The elbow of a welding robot hangs 614 mm out on the upper arm, so its mass counts. It holds two drives and carries the wire feeder. Origin on the elbow axis (y); x along the forearm, z up.

- Elbow reducer, from −y: 124 mm spigot, 145 mm flange, sixteen M6 on 135 mm, seat at y = −23. Peak 412 N·m.
- Forearm roll unit, axis along x at z = 200: 118 mm spigot, 142 mm flange, twelve M5 on 130 mm, seat at x = 226 facing forwards. Peak 92 N·m. Square to the elbow axis.
- Roll motor: 60 mm frame, axis at y = 90, z = 173, mounting plane x = 80. Its belt runs behind, under a removable plate at x = 45. The plate also holds the rear bearing of the roll unit's input shaft, so two 5 mm pins place it.
- Feeder bracket: four M8 at x = −44 and −4, y = −40 and 24, z = 92; 150 N at x = −140.
- A 36 mm cable sleeve enters at the side.
- Lifting point above the roll axis, at x = 214: it takes the third sling when the whole robot is lifted; the other two hang on the turret.
- Elbow stop: 32 mm buffer on an M12 screw at x = 66, z = 74, seat at y = −68.
- Zero marks: a 6 mm pin along y at x = 0, z = −92, and a 4 mm key in the front rim above the roll axis.
- Leads and gas: a 24 mm hole toward +y for the elbow motor's leads; at x = 95, y = −77, an M25 gland at z = 205 and an M12 gas fitting at z = 238.
- 400 a year.

Light, hollow and full of seats at right angles: that is a sand casting in A356, with cores for the head and neck and about 7 mm of wall in the head. A milled block would waste most of its metal, and a weldment would pull the seats out of square.

A 20 mm bulkhead between x = 206 and 226 carries the roll unit. The head's core narrows toward it a little before the outside does, so the wall never thins; on the +y side it grows to about 12 mm at x = 195. A wedge about 13 mm each way at the bulkhead's foot feeds metal to the neck's front wall as it freezes.

Behind, a belt box with a 14 mm rim takes the cover plate, and ledges inside it carry the motor. The roll seat is milled first. A jig on that seat drills the holes by which the casting is bolted down for the elbow bore. These bolts only hold it: their 6.6 mm holes leave an M6 0.6 mm of play, and the faces under them are as cast. The roll seat lies 40 mm behind the front rim, which is as cast too. So the fixture needs a shouldered plug, parallel to its table, that reaches in and centres in the 118 mm bore; the roll seat is drawn against its shoulder first. The casting is then shimmed under the bolts, and the two axes come square and at their distance. A boss on top has an M12 thread for lifting.

CAD program (FreeCAD, mm):

```python
"""Elbow housing."""

import math
import FreeCAD as App
import Part
from FreeCAD import Vector

ELBOW_RISE = 200
PITCH = {3: 0.5, 4: 0.7, 5: 0.8, 6: 1, 8: 1.25, 10: 1.5, 12: 1.75, 14: 2, 16: 2, 25: 1.5, 32: 1.5}  # M25 and M32 are the cable glands' fine threads
TAP_DRILL = {3: 2.5, 4: 3.3, 5: 4.2, 6: 5, 8: 6.8, 10: 8.5, 12: 10.2, 14: 12, 16: 14, 25: 23.5}
CLEAR = {3: 3.4, 4: 4.5, 5: 5.5, 6: 6.6, 8: 9, 10: 11, 12: 13.5, 14: 15.5, 16: 18, 25: 25.5, 32: 32.5}
GLAND = 25
COLLAR_WALL = 6
ZERO_PIN, WRIST_ZERO_PIN = 6, 4  # at an axis's zero a gauge pin passes from one link into the other
BUFFER_D = 32
BUFFER_SCREW = 12
DRILL_POINT = 140
LEAD_IN = 0.5

SMALL_FLANGE, SMALL_CIRCLE, SMALL_SCREW, SMALL_NOSE = 145, 135, 6, 124  # size 20 E
COLLAR_Z = 65
WALL_Z = 85
CASE_SCREWS = 16
J3_FACE = -88
J3_BUFFER = (99, 42)
J3_ZERO_R = 92
ELBOW_R, ELBOW_Y, ELBOW_WALL = 82, -68, 6
NECK = [(-48, -10, 62, -62, -8, 4, -36), (0, -10, 114, -64, -6, 4, -36), (52, 10, 162, -64, -4, 4, -36), (100, 42, 206, -64, 46, 4, -36), (150, 60, 236, -60, 62, 4, -36)]
HEAD = [(*row, ELBOW_RISE) for row in (
    (95, -100, 142, 112, 275, (4.4, 5)), (135, -104, 144, 110, 282, (4, 4.8)), (195, -104, 143, 108, 290, (3.4, 4.2)),
    (228, -99, 120, 107, 293, (2.7, 2.9)), (252, -91, 93, 109, 291, 2.1), (266, -83, 83, 117, 283, 2))]
BELT_BOX = [(-58, 126, 30), (60, 102, 50), (152, 102, 30), (152, 244, 30), (30, 270, 60), (-58, 270, 30)]
BELT_BOX_X = (45, 116)
BELT_BOX_RIM = 14
FEEDER_SEAT, SEAT_SCREWS = (-66, 30, -64, 42, 92), [(x, y) for x in (-44, -4) for y in (-40, 24)]
J4_SEAT = 226
J4_BULKHEAD = 206
J4_CASE = (142, 130, 118)
HEAD_AT_BULKHEAD = (J4_BULKHEAD, -103, 137, 108, 290, (3.2, 3.8), ELBOW_RISE)  # the core narrows before the head does, so that the wall never thins
NECK_FEED, NECK_FEED_Y = 18, (-58, 26)  # a wedge inside the head, through which the bulkhead feeds the neck's front wall
J4_MOTOR = (90, 173)
J4_LEDGE = 80
J4_PLATE_SCREWS = [(y, z) for y in (-16, 16) for z in (-46, 46)]
OUTLET_Y, OUTLET_Z = -77, (238, 205)  # gas, wrist leads
SLING_X, SLING_PAD = 214, ELBOW_RISE + 101  # an M12 thread for the third sling's eye, above the folded arm's centre of mass
ELBOW_CLAMPS = [(-64, 66), (88, -14)]  # by these and the zero hole the casting is bolted to its fixture, round J3's bore
DRESS_HOLES = [(197, -97, 144), (223, -87, 139)]
J4_NOTCH = (77, 12, 8)  # a gauge key drops into two notches at J4's zero: from this radius, length, depth
WAYS = {"+X": Vector(1, 0, 0), "-X": Vector(-1, 0, 0), "+Y": Vector(0, 1, 0), "-Y": Vector(0, -1, 0), "+Z": Vector(0, 0, 1)}
UPRIGHT = App.Placement(Vector(0, 0, 0), App.Rotation(Vector(0, 0, 1), Vector(1, 0, 0), Vector(0, 1, 0), "ZXY"))


def facing(way, at=(0, 0, 0)):
    z = WAYS[way]
    x = Vector(0, 1, 0) if way[1] == "X" else Vector(1, 0, 0)
    return App.Placement(Vector(*at), App.Rotation(x, z.cross(x), z, "ZXY"))


def polar(r, degrees):
    return r * math.cos(math.radians(degrees)), r * math.sin(math.radians(degrees))


def bolt_circle(d, count, first=0):
    return [polar(d / 2, first + 360 * k / count) for k in range(count)]


def spots(axis, level, points, about=(0, 0)):
    """Points in a plane across an axis; their two numbers are the other two axes, in the order x, y, z."""
    k = "XYZ".index(axis)
    return [(*p[:k], level, *p[k:]) for p in ((u + about[0], v + about[1]) for u, v in points)]


def outline(corners):
    """A face from its corners: (x, y), or (x, y, radius)."""
    points = [Vector(c[0], c[1], 0) for c in corners]
    rounds = []  # each corner's start, middle and end
    for before, corner, after, c in zip(points[-1:] + points, points, points[1:] + points[:1], corners):
        if len(c) == 2:
            rounds.append((corner, corner, corner))
            continue
        radius = c[2]
        u = (before - corner).normalize()
        v = (after - corner).normalize()
        half = u.getAngle(v) / 2
        reach = radius / math.tan(half)
        middle = corner + (u + v).normalize() * (radius / math.sin(half) - radius)
        rounds.append((corner + u * reach, middle, corner + v * reach))
    edges = []
    for (start, middle, end), following in zip(rounds, rounds[1:] + rounds[:1]):
        if start.distanceToPoint(end) > 1e-6:
            edges.append(Part.Arc(start, middle, end).toShape())
        if end.distanceToPoint(following[0]) > 1e-6:
            edges.append(Part.LineSegment(end, following[0]).toShape())
    return Part.Face(Part.Wire(edges))


def oblong(x0, x1, y0, y1, r):
    return [(x, y, r) for x, y in ((x0, y0), (x1, y0), (x1, y1), (x0, y1))]


def shrunk(corners, by):
    """The rounded corners of an anticlockwise outline, moved inwards."""
    points = [Vector(x, y, 0) for x, y, r in corners]
    inner = []
    for before, corner, after, c in zip(points[-1:] + points, points, points[1:] + points[:1], corners):
        u = (corner - before).normalize()
        v = (after - corner).normalize()
        p = corner + (v - u) * (by / u.cross(v).z)
        inner.append((p.x, p.y, c[2] - by))
    return inner


def prism(corners, axis, start, end):
    """Extrudes an outline along an axis from start to end."""
    plane = facing({"X": "+X", "Y": "-Y", "Z": "+Z"}[axis], spots(axis, start, [(0, 0)])[0])
    face = outline(corners).transformed(plane.toMatrix())
    return face.extrude(WAYS["+" + axis] * (end - start))


def drafted(corners, start, end, draft):
    """A prism along Z that narrows towards its end."""
    tip = shrunk(corners, (end - start) * math.tan(math.radians(draft)))
    wires = [outline(c).OuterWire.translated(Vector(0, 0, z)) for c, z in ((corners, start), (tip, end))]
    return Part.makeLoft(wires, True, True)


def rod(d, at, axis, start, end):
    return Part.makeCylinder(d / 2, end - start, Vector(*spots(axis, start, [at])[0]), WAYS["+" + axis])


def spin(points, at=App.Placement()):
    """Revolves corners (r, z) or (r, z, radius) about a plane's normal."""
    face = outline(points).transformed(facing("-Y").toMatrix())
    return face.revolve(Vector(0, 0, 0), Vector(0, 0, 1), 360).transformed(at.toMatrix())


def on_edge(corners, points):
    """The points of an outline that lie nearest to those given."""
    wire = outline(corners).OuterWire
    nearest = [wire.distToShape(Part.Vertex(x, y, 0))[1][0][0] for x, y in points]
    return [(round(p.x, 1), round(p.y, 1)) for p in nearest]


def hole_profile(kind, d, depth, above=0, beyond=1):
    """Half the section of a hole. kind: tap, drill, ream, pocket (flat floor) or seat (a pocket that fits).

    above: metal that stands over the mouth; beyond: the drill goes this much deeper than the reamer.
    """
    r, top = d / 2, above + 0.01
    if kind in ("pocket", "seat"):
        mouth = [(r + LEAD_IN, top), (r + LEAD_IN, 0), (r, -LEAD_IN)] if kind == "seat" else [(r, top)]
        return [(0, top), *mouth, (r, -depth), (0, -depth)]
    # how deep the drill's full diameter goes
    drilled = depth + (2 * PITCH[d] if kind == "tap" else beyond if kind == "ream" else 0)
    core = TAP_DRILL[d] / 2 if kind == "tap" else r - 0.1 if kind == "ream" and beyond else r
    point = core / math.tan(math.radians(DRILL_POINT / 2))
    step = [(r, -depth), (core, -depth)] if core < r else []
    return [(0, top), (r, top), *step, (core, -drilled), (0, -drilled - point)]


def machine(part, features):
    """Cuts holes, pockets and seats from a part."""
    for name, kind, way, places, *sizes in features:
        tool = spin(hole_profile(kind, *sizes))
        part = part.cut([tool.transformed(facing(way, place).toMatrix()) for place in places])
    return part


def spline(points, start, end):
    """A cubic curve through points at whole parameters, with the given derivatives at its ends."""
    spans = len(points) - 1
    second, last_but_one = points[0] + start * (1 / 3), points[-1] - end * (1 / 3)
    poles = [p * 6 for p in points[1:-1]]
    poles[0] = poles[0] - second * 1.5
    poles[-1] = poles[-1] - last_but_one * 1.5
    pivots = [3.5] + [4.0] * (spans - 3) + [3.5]
    for i in range(1, len(poles)):
        poles[i] = poles[i] - poles[i - 1] * (1 / pivots[i - 1])
        pivots[i] -= 1 / pivots[i - 1]
    poles[-1] = poles[-1] * (1 / pivots[-1])
    for i in range(len(poles) - 2, -1, -1):
        poles[i] = (poles[i] - poles[i + 1]) * (1 / pivots[i])
    curve = Part.BSplineCurve()
    curve.buildFromPolesMultsKnots([points[0], second, *poles, last_but_one, points[-1]],
                                   [4] + [1] * (spans - 1) + [4], [float(k) for k in range(spans + 1)], False, 3)
    return curve.toShape()


def section(x, y0, y1, z0, z1, fullness, mid):
    """An outline across X, widest at height mid and drafted from there. Fullness 2 is an ellipse, 6 nearly square."""
    y, half, edges = (y0 + y1) / 2, (y1 - y0) / 2, []
    for side, high, power in ((1, z1 - mid, fullness[0]), (-1, z0 - mid, fullness[1])):
        lean = math.tan(math.radians(1.5)) * abs(high)
        fine = []
        for k in range(401):
            t = k * math.pi / 400
            r = abs(math.sin(t)) ** (2 / power) if 0 < k < 400 else 0
            across = math.copysign(abs(math.cos(t)) ** (2 / power), math.cos(t))
            fine.append(Vector(x, y + side * (half - lean * r) * across, mid + high * r))
        run = [0]
        for a, b in zip(fine, fine[1:]):
            run.append(run[-1] + a.distanceToPoint(b))
        points, i = [fine[0]], 0
        for k in range(1, 12):
            s = run[-1] * k / 12
            while run[i + 1] <= s:
                i += 1
            points.append(fine[i] + (fine[i + 1] - fine[i]) * ((s - run[i]) / (run[i + 1] - run[i])))
        points.append(fine[-1])
        ends = [Vector(0, -side * lean, way * high).normalize() * (run[-1] / 12) for way in (1, -1)]
        edges.append(spline(points, *ends))
    return Part.Wire(edges)


def flowing(rows, count, wall=0, at=App.Placement()):
    """A smooth solid lofted through rows (x, y0, y1, z0, z1, fullness, mid); with a wall, the room inside it."""
    rows = [(x, y0 + wall, y1 - wall, z0 + wall, z1 - wall, *(n if isinstance(n, tuple) else (n, n)), mid) for x, y0, y1, z0, z1, n, mid in rows]
    steps = [math.hypot(b[0] - a[0], max(abs(v - u) for u, v in zip(a[1:5], b[1:5]))) for a, b in zip(rows, rows[1:])]
    rates = [[(v - u) / h for u, v in zip(a, b)] for a, b, h in zip(rows, rows[1:], steps)]
    slopes = [rates[0], *([2 * p * q / (p + q) if p * q > 0 else 0 for p, q in zip(a, b)] for a, b in zip(rates, rates[1:])), rates[-1]]
    wires = []
    for i in range(count):
        s, k = i * sum(steps) / (count - 1), 0
        while k < len(steps) - 1 and s > steps[k]:
            s, k = s - steps[k], k + 1
        t, h = s / steps[k], steps[k]
        r = [(1 + 2 * t) * (1 - t) ** 2 * a + t * (1 - t) ** 2 * h * p + t * t * (3 - 2 * t) * b + t * t * (t - 1) * h * q for a, b, p, q in zip(rows[k], rows[k + 1], slopes[k], slopes[k + 1])]
        wires.append(section(*r[:5], r[5:7], r[7]))
    return Part.makeLoft(wires, True, False, False, 8).transformed(at.toMatrix())


def ahead_of_upright(r, degrees):
    return polar(r, 90 - degrees)


def port_collar(port):
    at, way, d, collar, depth = port
    return Part.makeCylinder(d / 2 + COLLAR_WALL, collar, at, way * -1)


def port_hole(port):
    at, way, d, collar, depth = port
    return Part.makeCylinder(d / 2, depth + 5, at + way * 5, way * -1)


ROLL = (0, ELBOW_RISE)
REAR_SCREWS = on_edge(shrunk(BELT_BOX, BELT_BOX_RIM / 2), [(-50, 135), (45, 105), (145, 110), (145, 235), (45, 262), (-50, 262)])
REAR_DOWELS = on_edge(shrunk(BELT_BOX, BELT_BOX_RIM / 2), [(-60, ELBOW_RISE), (160, J4_MOTOR[1])])
# cored holes for leads: the collar's face, the way out of the casting, diameter, collar, depth
ENTRY_PORT = (Vector(101.5, -92.5, 121.5), Vector(-0.7, -0.5, -0.5).normalize(), 46, 44, 54)
J3_PORT = (Vector(118, 48, 82), Vector(0, 1, 0), 24, 50, 68)
J3_BUFFER_AT = ahead_of_upright(*J3_BUFFER)
# name, kind, way, spots, diameter, depth, above, beyond
ELBOW_CUTS = [
    ("J3 recess", "pocket", "-Y", [(0, ELBOW_Y, 0)], SMALL_FLANGE + 2, J3_FACE + COLLAR_Z - ELBOW_Y),
    ("J3 bore", "seat", "-Y", [(0, J3_FACE + COLLAR_Z, 0)], SMALL_NOSE, WALL_Z - COLLAR_Z + 1),
    ("J3 threads", "tap", "-Y", spots("Y", J3_FACE + COLLAR_Z, bolt_circle(SMALL_CIRCLE, CASE_SCREWS, 180 / CASE_SCREWS)), SMALL_SCREW, 22),
    ("J4 recess", "pocket", "+X", spots("X", HEAD[-1][0], [ROLL]), J4_CASE[0] + 2, HEAD[-1][0] - J4_SEAT),
    ("J4 bore", "seat", "+X", spots("X", J4_SEAT, [ROLL]), J4_CASE[2], J4_SEAT - J4_BULKHEAD + 1),
    ("J4 threads", "tap", "+X", spots("X", J4_SEAT, bolt_circle(J4_CASE[1], 12, 15), ROLL), 5, J4_SEAT - J4_BULKHEAD + 2),
    ("rear threads", "tap", "-X", spots("X", BELT_BOX_X[0], REAR_SCREWS), 5, 13),
    ("rear dowel holes", "ream", "-X", spots("X", BELT_BOX_X[0], REAR_DOWELS), 5, 9, 0, 0),  # reamed to the bottom
    ("motor threads", "tap", "-X", spots("X", J4_LEDGE, J4_PLATE_SCREWS, J4_MOTOR), 5, 11),
    ("gas thread", "tap", "-X", [(HEAD[0][0], OUTLET_Y, OUTLET_Z[0])], 12, 12),
    ("gland thread", "tap", "-X", [(HEAD[0][0], OUTLET_Y, OUTLET_Z[1])], GLAND, 12),
    ("clamp holes", "drill", "-Y", spots("Y", FEEDER_SEAT[2], ELBOW_CLAMPS), CLEAR[6], 60),
    ("buffer face", "pocket", "-Y", spots("Y", ELBOW_Y - 2, [J3_BUFFER_AT]), BUFFER_D + 3, 2),
    ("buffer thread", "tap", "-Y", spots("Y", ELBOW_Y, [J3_BUFFER_AT]), BUFFER_SCREW, 21),
    ("J3 zero hole", "ream", "-Y", [(0, ELBOW_Y, -J3_ZERO_R)], ZERO_PIN, 19),
    ("sling thread", "tap", "+Z", [(SLING_X, 0, SLING_PAD)], 12, 22),
    ("dress threads", "tap", "-Y", DRESS_HOLES, 5, 8, 4),
    ("feeder threads", "tap", "+Z", spots("Z", FEEDER_SEAT[4], SEAT_SCREWS), 8, 15)]


def j4_zero_notch():
    x, z, r = HEAD[-1][0], ELBOW_RISE + J4_NOTCH[0], WRIST_ZERO_PIN / 2
    return prism(oblong(-r, r, z - r, z + J4_NOTCH[1] + r, r), "X", x + 0.01, x - J4_NOTCH[2])


def elbow_skin():
    x0, x1, y0, y1, top = FEEDER_SEAT
    elbow = spin([(0, ELBOW_Y), (ELBOW_R, ELBOW_Y, 2), (ELBOW_R + 1, -36), (ELBOW_R, J3_FACE + WALL_Z, 4), (0, J3_FACE + WALL_Z)], facing("+Y"))
    for piece in (
            prism([(x0 - 10, 20), (x1, 20), (x1, top), (x0 + 6, top, 8), (x0 - 12, 66, 10)], "Y", y0, -7),
            prism(oblong(x0 + 6, x1 - 6, y0 + 8, y1, 10), "Z", top - 12, top),
            prism(oblong(x0 + 16, x1 - 16, top - 26, top - 6, 5), "Y", y1 - 8, y1),  # stiffens the feeder's seat
            prism(BELT_BOX, "X", *BELT_BOX_X),
            drafted(oblong(172, 250, -26, 26, 10), ELBOW_RISE + 75, SLING_PAD, 14),
            prism(oblong(-10, 10, -J3_ZERO_R - 10, 6 - ELBOW_R, 5), "Y", ELBOW_Y, ELBOW_Y + 18),
            flowing(HEAD, 12),
            flowing(NECK, 10, at=UPRIGHT),
            rod(BUFFER_D + 2, J3_BUFFER_AT, "Y", ELBOW_Y - 2, ELBOW_Y + 12),
            port_collar(ENTRY_PORT),
            port_collar(J3_PORT)):
        elbow = elbow.fuse(piece)
    return elbow.removeSplitter()


def elbow_rooms():
    head = flowing([(HEAD[0][0] + 8, *HEAD[0][1:]), HEAD[1], HEAD_AT_BULKHEAD], 6, ELBOW_WALL + 1)
    neck = flowing([(*row, 4, -36) for row in ((-2, 74, 110, -64, -8), (36, 68, 144, -64, -7), (62, 49, 168, -64, -3), (84, 42, 188, -64, 22), (104, 50, 202, -64, 44), (146, 66, 204, -60, 62))],
                   11, ELBOW_WALL + 2, UPRIGHT)
    ways = prism(shrunk(BELT_BOX, BELT_BOX_RIM), "X", BELT_BOX_X[0] - 4, BELT_BOX_X[1] - 8)
    for side in (1, -1):  # ledges for J4's motor
        ways = ways.cut(prism(oblong(J4_MOTOR[0] - 25, 160, J4_MOTOR[1] + side * 37, J4_MOTOR[1] + side * 95, 5), "X", J4_LEDGE + 2, J4_LEDGE + 12))
    for y, z in J4_PLATE_SCREWS:
        ways = ways.cut(rod(12, (J4_MOTOR[0] + y, J4_MOTOR[1] + z), "X", J4_LEDGE, J4_LEDGE + 4))
    ways = ways.fuse(port_hole(ENTRY_PORT)).fuse(port_hole(J3_PORT)).removeSplitter()
    # behind the buffer's thread and a dress thread, and at the bulkhead's foot
    x, z = J4_BULKHEAD, HEAD_AT_BULKHEAD[3] + ELBOW_WALL
    bosses = [
        rod(24, J3_BUFFER_AT, "Y", ELBOW_Y, ELBOW_Y + 30),
        rod(14, DRESS_HOLES[0][::2], "Y", DRESS_HOLES[0][1] - 10, DRESS_HOLES[0][1] + 15),
        prism([(x - NECK_FEED + 4, z), (x + 4, z), (x + 4, z + NECK_FEED)], "Y", *NECK_FEED_Y)]
    return head.cut(bosses), neck.cut(bosses), ways


piece = elbow_skin()
for room in elbow_rooms():
    piece = piece.cut(room)
piece = machine(piece, ELBOW_CUTS)
piece = piece.cut(j4_zero_notch())

result = piece
Part.show(result)
```
